One of these sits at the top and one at the bottom of a busway plug. It joins the box to the bar that is clamped on the busway.

- Datum: the hanger bolt's axis, on the flat base under the plate. "Behind" means toward the busway.
- M12 bolt with a washer 48 wide, which reaches 37 behind the axis.
- Two 6.3 mm holes in base and box, 35 to the left: one 3 in front of the axis, one 36 behind. They must fix the hanger's angle.
- The bar's centre is 42 to the left. Its upright has its rear face 51 behind the axis and spans heights 9 to 29; above that face a ledge starts at height 26. Bar and plate stay joined for good.
- Two hook seats go on the bar's rear face, with 117 between their inner sides, centred on the bar.
- Load: half of 930 N, so 465 N up or down at the busway's face, 76 behind the axis.
- Indoors; 1,200 a year.

The load arrives at the busway's face and leaves at the bolt, so I use an angle: a flat foot under the washer and an upright against the bar.

- **Material:** 3 mm DC01, laser cut with one bend, and weldable to the bar. Bending is worst at the washer's rear edge, 39 mm from the load, where the foot is 133 mm wide net of a pin hole: 465 x 39 / (133 x 3² / 6) = 91 N/mm² on average. The washer grips less than that width and the load is off its centre, so the peak is higher and needs a load test.
- **Upright:** 117 mm wide, so its two ends place the hook seats for welding without a separate gauge. It ends 23 mm above the base, 3 mm under the bar's ledge.
- **Pins:** one bolt would let the hanger turn. Two holes, 39 mm apart, are reamed to 5.97 mm and hold pressed 6 mm pins, which drop into the base and the box.
- **Bolt hole:** 13 mm, as the pins do the locating.
- **Finish:** powder coat, after the bar and the hook seats are welded on, with the two pin holes plugged to keep their press fit.

The model, in build123d:

```python
"""Hanger plate. The ends of its upright place the hook seats for welding.

The origin is on the base, 42 to the left of the bolt's axis and 322 in front of it; Y runs toward the busway.
"""

from build123d import *

PRESS = 0.03
BRACKET_T = 3
HANGER_H = 32
BAR_Y = 370
HANGER_BOLT, HANGER_PINS, HANGER_PIN_D = (42, 322), [(7, 319), (7, 358)], 6
DRAW_X = 66
HOOK_FLANK = 7.5
CUT = Mode.SUBTRACT


def strip(points, thickness, radius=None):
    """Section of bent sheet along its middle line; the inside radius is one thickness unless given."""
    with BuildSketch() as section:
        with BuildLine():
            FilletPolyline(*points, radius=(radius or thickness) + thickness / 2)
        trace(line_width=thickness)
    return section.sketch


def outline(points, radius=0):
    with BuildSketch() as shape:
        Polygon(*points, align=None)
        if radius:
            fillet(shape.vertices(), radius)
    return shape.sketch


def pierce(plane, points, d, reach=7):
    with Locations(*[plane.location * Pos(*p) for p in points]):
        Cylinder(d / 2, 2 * reach, mode=CUT)


t, y = BRACKET_T, BAR_Y + 1.5 * BRACKET_T
with BuildPart() as plate:
    with BuildSketch(Plane.YZ):
        add(strip([(BAR_Y - 10, t / 2), (y, t / 2), (y, HANGER_H - 3 * t)], t))
    extrude(amount=DRAW_X - HOOK_FLANK, both=True)
    with BuildSketch() as shape:
        add(outline([(-9, 283), (76, 283), (85, 300), (85, BAR_Y - 2), (-54, BAR_Y - 2), (-54, 349), (-9, 349)]))
        fillet(shape.vertices().sort_by_distance((-9, 349, 0))[0], 30)
    extrude(amount=t)
    pierce(Plane.XY, [HANGER_BOLT], 13)
    pierce(Plane.XY, HANGER_PINS, HANGER_PIN_D - PRESS)

result = plate.part
```
